At one front corner of each end of a pallet shuttle cart, a single part houses two 12 mm barrel sensors and takes the blow of a lane buffer. Its datum is the upper front corner on the frame's side plate: x outward, y rearward, z up.

Two M8 × 25 screws come through the 12 mm plate at y 12 and 38, z -15. One sensor, 42 mm long, looks outward at y 25, z -24; its lead leaves through the plate there. The other, 24 mm long, looks forward at x 38, z -44, and its lead passes the plate at y 41, z -44. Both must be replaceable.

The buffer's flat steel face is 54 mm wide and 64 mm high, centred on x 49, z -48. It covers the part from x 22 to 60 below z -16 and pushes with 10 kN. Room is 70 mm outward, 85 mm down and 75 mm rearward. Indoor use; 600 a year.

The buffer asks for a solid body and the sensors for accurate bores, so the part is milled from 6061-T6. It measures 60 × 75 × 50 mm.

The outward sensor sits in a 12.1 mm bore right through the width, which also leads its cable to the plate. The forward sensor seats on a shoulder 27 mm deep. Its face is then sunk 3 mm, and the buffer's plate cannot touch it. Behind the shoulder an 8 mm hole lets the sensor be pushed out, and a 10 mm cross bore takes its lead to the plate. An M6 set screw, from the front or from the outer side, locks each sensor.

The M8 threads are 16 mm deep for 13 mm of screw, and keep over 5 mm of metal to the nearest sensor bore. The buffer's middle lies 49 mm outside the plate: 10 kN × 49 mm = 490 N m, which with the brief's two screws alone would put nearly 12 kN into the front one. It also lies 33 mm below these two, which stand only 26 mm apart: 10 kN × 33 mm = 330 N m would turn the block on the plate and, with the push itself, put nearly 14 kN of shear on each screw. Pull and shear together would make about 720 MPa in the front M8, and class 8.8 yields at 640 MPa. So the block has threads for two more M8 × 25 screws, at y 12 and 38, z -62. The buffer's middle lies only 9.5 mm below the middle of the four; the pull is about 6 kN in each front screw and the shear just over 3 kN a screw, together about 225 MPa. The side plate's designer is asked for two more 9 mm holes to match, at the end that carries this block. That joint must be tested. Outer edges are rounded to 3 mm.

The part in CadQuery (millimetres):

```python
"""Corner block. The closed corner at the right of each end: one sensor looks ahead for the lane's end, one aside for the marks in the rail."""

import math
import cadquery as cq

CORNER_W, CORNER_H, CORNER_L, CORNER_R = 60, 75, 50, 3  # the block's size outward, down and rearward, and the radius of its outer edges
CORNER_SCREWS = [(12, -15), (38, -15), (12, -62), (38, -62)]  # from the end face and from the top; the lower pair keeps the buffer from turning the block
CORNER_THREAD = (8, 16, 21)
LOCK_THREAD = 6
LANE_EYE, MARK_LOCK = (38, -44), (41, -24)  # holes in the block's face: from the side plate and from the top
MARK_EYE_Y, LANE_EYE_WAY, EYE_BORE, LEAD_HOLE = 25, 41, 12.1, 10  # cross bores: from the end face, and their sizes
LANE_EYE_L, LANE_EYE_SUNK, LANE_LOCK_Y, KNOCK_OUT = 24, 3, 15, 8  # the sensor seats on a shoulder, and is pushed out from behind
PITCH = {3: 0.5, 4: 0.7, 5: 0.8, 6: 1, 8: 1.25, 10: 1.5, 12: 1.75, 14: 2, 16: 2}


def tan(angle):
    return math.tan(math.radians(angle))


def tapped(size, depth, drilled):
    """A blind tapped hole, down from z = 0, with its drilled end and the drill's point."""
    core = round(size - PITCH[size] + 0.001, 1) / 2
    return (
        cq.Workplane("XZ")
        .polyline([(0, 0), (0, -drilled - core * tan(20)), (core, -drilled), (core, -depth), (size / 2, -depth), (size / 2, 0)])
        .close()
        .revolve(360, (0, 0), (0, 1))
    )


block = (
    cq.Workplane("XY", origin=(0, 0, -CORNER_H))
    .box(CORNER_W, CORNER_L, CORNER_H, centered=False)
    .edges("|Y and >X")
    .fillet(CORNER_R)
)

screw = tapped(*CORNER_THREAD).rotate((0, 0, 0), (0, 1, 0), -90)
for y, z in CORNER_SCREWS:
    block = block.cut(screw.translate((0, y, z)))

result = (
    block
    .copyWorkplane(cq.Workplane("YZ"))
    .pushPoints([(MARK_EYE_Y, MARK_LOCK[1])])
    .circle(EYE_BORE / 2)
    .cutBlind(CORNER_W)
    .copyWorkplane(cq.Workplane("YZ"))
    .pushPoints([(LANE_EYE_WAY, LANE_EYE[1])])
    .circle(LEAD_HOLE / 2)
    .cutBlind(LANE_EYE[0])
    .copyWorkplane(cq.Workplane("XZ"))
    .pushPoints([LANE_EYE])
    .cboreHole(KNOCK_OUT, EYE_BORE, LANE_EYE_SUNK + LANE_EYE_L)
    .copyWorkplane(cq.Workplane("YZ", origin=(LANE_EYE[0], 0, 0)))
    .pushPoints([(LANE_LOCK_Y, LANE_EYE[1])])
    .circle(LOCK_THREAD / 2)
    .cutBlind(CORNER_W)
    .copyWorkplane(cq.Workplane("XZ"))
    .pushPoints([MARK_LOCK])
    .hole(LOCK_THREAD, MARK_EYE_Y)
)
```
